- Torso shell of a waitress robot. An inner mast carries the arms. Origin: the mast's axis at the shell's underside; y rearward; 120 a year.
- Waist: centred on the mast's foot, 88 × 100, corners 10. Screw heads with 18 mm washers stand up at (±85, ±28).
- Top, z = 300: a 129 mm neck slides in with 2.5 mm a side.
- A 30 mm square shoulder bar runs through along x at z = 210. Sleeves are fixed on at x = ±158, z = 148, on faces leaning in 9°. Arm plugs need 14 mm at y = -22, z = 178.
- Back: a flat touch screen, case 175 × 110, M4 on 150 × 124, at z = 108; 22 mm buttons at x = 0 and ±80, z = 210; a 9.7 mm microphone at z = 26; a hexagon key at x = ±52, z = 210, through 12 mm plugged holes.
- The front stays plain.

The shell carries no tray, but many things must line up on it. It is roto-moulded in PA6 with 3 mm walls, then routed and drilled in a jig, because a moulded edge strays too far to locate anything.

The waist opening is routed to 88.8 × 100.8 mm. With 0.4 mm of play round the mast's foot it centres the torso and keeps it from turning. Holes of 22 mm clear the screw heads below. The collar is opened to 134 mm for the neck.

The screen needs a flat seat, so the back is moulded flat 102 mm behind the axis, where a full round back would reach about 125. The sides have flats for the sleeves too. The shoulder bar measures 42.4 mm across its corners and passes a 50 mm hole freely, so it doesn't bear on the shell. The 176 × 111 mm screen opening also lets a hand in.

The part in CadQuery (millimetres):

```python
"""Bodice. Here z counts from the floor: the shell's underside, z = 0 in the brief, lies at z = 990."""

import math
import cadquery as cq

WALL = 3
EDGE = 6  # radius of moulded edges
WAIST = 990
COLLAR = 1290
BODICE_ROWS = [(WAIST, 145, -108, 100, 2.7), (1030, 150, -118, 118, 2.7), (1090, 158, -138, 124, 2.7), (1150, 163, -151, 125, 2.7), (1190, 163, -132, 122, 2.7),
               (1222, 158, -109, 111, 2.6), (1244, 137, -94, 95, 2.4), (1268, 102, -80, 81, 2.2), (COLLAR, 70, -70, 70, 2)]
PUFF_Z = 1138
SHOULDER_X, SHOULDER_LEAN = 158, 9  # the flat that a puff lies on: its place at the puff's hem, and its lean
COLLAR_D = 134
BAR_HOLE_D = 50  # the shoulder bar passes the bodice freely
WAIST_PLAY = 0.4  # the mast's foot centres and clocks the bodice in its routed waist opening
WAIST_SCREWS = [(x, y) for x in (85, -85) for y in (28, -28)]
WAIST_RELIEF_D = 22
NECK_SCREWS = [(52, 0), (-52, 0)]
BACK_Y = 102  # flat for the control panel
LCD_MODULE = (165, 100)
SCREEN_MARGIN = 5
SCREEN_CASE = tuple(side + 2 * SCREEN_MARGIN for side in LCD_MODULE)
SCREEN_CUT = tuple(side + 1 for side in SCREEN_CASE)
SCREEN_Z = 1098
SCREEN_PITCH = (150, 124)
BUTTON_Z, BUTTON_X, BUTTON_HOLE = 1200, 80, 22.3  # IEC 60947-5-1 panel holes between the shoulders: power switch, stop button and brake release
ARM_WAY_AT = 22
SHOULDER_WAY_Z = 1168  # the plug for the arm's socket comes through bodice and puff under the bar
MIC_D = 9.7
MIC_Z = 1016
PLUG_D = 12  # the ways for a hexagon key, in the back of the bodice
CLEAR = {3: 3.4, 4: 4.5, 5: 5.5, 6: 6.6}  # ISO 273 clearance holes
BAR = 30
BAR_Z = 1185
MAST_FOOT = (88, 100, 10)
WAIST_OPENING = (MAST_FOOT[0] + 2 * WAIST_PLAY, MAST_FOOT[1] + 2 * WAIST_PLAY, MAST_FOOT[2] + WAIST_PLAY)
LEAD_HOLE_D = 14


def faired(rows):
    """A smooth skin through the rows: gives the point at a share of its length and an angle round it."""
    at = [0]
    for a, b in zip(rows, rows[1:]):
        at.append(at[-1] + math.hypot(b[0] - a[0], max(abs(v - u) for u, v in zip(a[1:4], b[1:4]))))
    steps = [b - a for a, b in zip(at, at[1:])]
    rates = [[(v - u) / h for u, v in zip(a, b)] for a, b, h in zip(rows, rows[1:], steps)]
    slopes = [[(p * k + q * h) / (h + k) for p, q in zip(a, b)] for a, b, h, k in zip(rates, rates[1:], steps, steps[1:])]
    slopes = [[2 * r - s for r, s in zip(rates[0], slopes[0])], *slopes, [2 * r - s for r, s in zip(rates[-1], slopes[-1])]]

    def point(share, angle):
        k = min(max(sum(a <= share * at[-1] for a in at) - 1, 0), len(steps) - 1)
        h, t = steps[k], (share * at[-1] - at[k]) / steps[k]
        z, half, front, back, n = ((1 + 2 * t) * (1 - t) ** 2 * a + t * (1 - t) ** 2 * h * p + t * t * (3 - 2 * t) * b + t * t * (t - 1) * h * q
                                   for a, b, p, q in zip(rows[k], rows[k + 1], slopes[k], slopes[k + 1]))
        c, s = math.cos(angle), math.sin(angle)
        full = (abs(c) ** n + abs(s) ** n) ** (-1 / n)
        return cq.Vector(half * full * c, (back + front) / 2 + (back - front) / 2 * full * s, z)

    return point


def skin_at(point, z, angle, depth=0, share=0.5):
    """The point at height z that lies depth under a faired skin."""
    def under(s):
        out = (point(s, angle + 1e-3) - point(s, angle - 1e-3)).cross(point(s + 1e-3, angle) - point(s - 1e-3, angle)).normalized()
        return point(s, angle) - out * depth

    last, spot = (share - 0.02, under(share - 0.02).z), under(share)
    while abs(spot.z - z) > 1e-3:
        last, share = (share, spot.z), share + (z - spot.z) * (share - last[0]) / (spot.z - last[1])
        spot = under(share)
    return cq.Vector(spot.x, spot.y, z)


def lofted(rows, depth, count):
    """The solid through the rows, or the room that lies depth under its skin."""
    point, low, high, rings = faired(rows), rows[0][0], rows[-1][0], []
    for share in (k / (count - 1) for k in range(count)):
        z = low + depth + (point(share, 0).z - low) * (1 - 2 * depth / (high - low))
        ring = [skin_at(point, z, math.tau * (j + 1.5) / 28, depth, share) for j in range(28)]
        rings.append(cq.Wire.assembleEdges([cq.Edge.makeSpline(ring, periodic=True, parameters=list(range(29)))]))
    return cq.Solid.makeLoft(rings)


def bodice_body(depth=0):
    body = cq.Workplane(obj=lofted(BODICE_ROWS, depth, 24)).edges("<Z").fillet(EDGE - depth)
    body = body.cut(cq.Workplane("XZ", origin=(0, BACK_Y - depth, WAIST)).rect(400, 800).extrude(-100))
    lean = math.radians(SHOULDER_LEAN)
    for side in (1, -1):
        shoulder = cq.Plane((side * SHOULDER_X, 0, PUFF_Z), (0, 1, 0), (side * math.cos(lean), 0, math.sin(lean)))
        body = body.cut(cq.Workplane(shoulder).workplane(offset=-depth).rect(400, 400).extrude(100))
    return body


def grid(width, height):
    return [(i * width / 2, j * height / 2) for i in (1, -1) for j in (1, -1)]


through, bar_z = WALL + 2, BAR_Z + BAR / 2
waist = cq.Workplane("XY", origin=(0, 0, WAIST))
back = cq.Workplane("XZ", origin=(0, BACK_Y, 0))

bodice = bodice_body().cut(bodice_body(WALL))

# The holes that are drilled or sawn in the shell
bodice = bodice.cut(waist.pushPoints(WAIST_SCREWS).circle(WAIST_RELIEF_D / 2).extrude(through, both=True))
for y, z, d in [(0, bar_z, BAR_HOLE_D), (-ARM_WAY_AT, SHOULDER_WAY_Z, LEAD_HOLE_D)]:
    bodice = bodice.cut(cq.Workplane("YZ").pushPoints([(y, z)]).circle(d / 2).extrude(200, both=True))
for points, d in [
    ([(x, bar_z) for x, _ in NECK_SCREWS], PLUG_D),
    ([(0, MIC_Z)], MIC_D + 0.1),
    ([(x, BUTTON_Z) for x in (BUTTON_X, 0, -BUTTON_X)], BUTTON_HOLE),
    ([(x, SCREEN_Z + z) for x, z in grid(*SCREEN_PITCH)], CLEAR[4]),
]:
    bodice = bodice.cut(back.pushPoints(points).circle(d / 2).extrude(through, both=True))

# Collar, waist and screen openings
bodice = bodice.cut(cq.Workplane("XY", origin=(0, 0, COLLAR)).circle(COLLAR_D / 2).extrude(4 * WALL, both=True))
bodice = bodice.cut(waist.box(WAIST_OPENING[0], WAIST_OPENING[1], 4 * WALL).edges("|Z").fillet(WAIST_OPENING[2]))
bodice = bodice.cut(cq.Workplane("XZ", origin=(0, BACK_Y, SCREEN_Z)).box(*SCREEN_CUT, 4 * WALL).edges("|Y").fillet(EDGE))

result = bodice
```
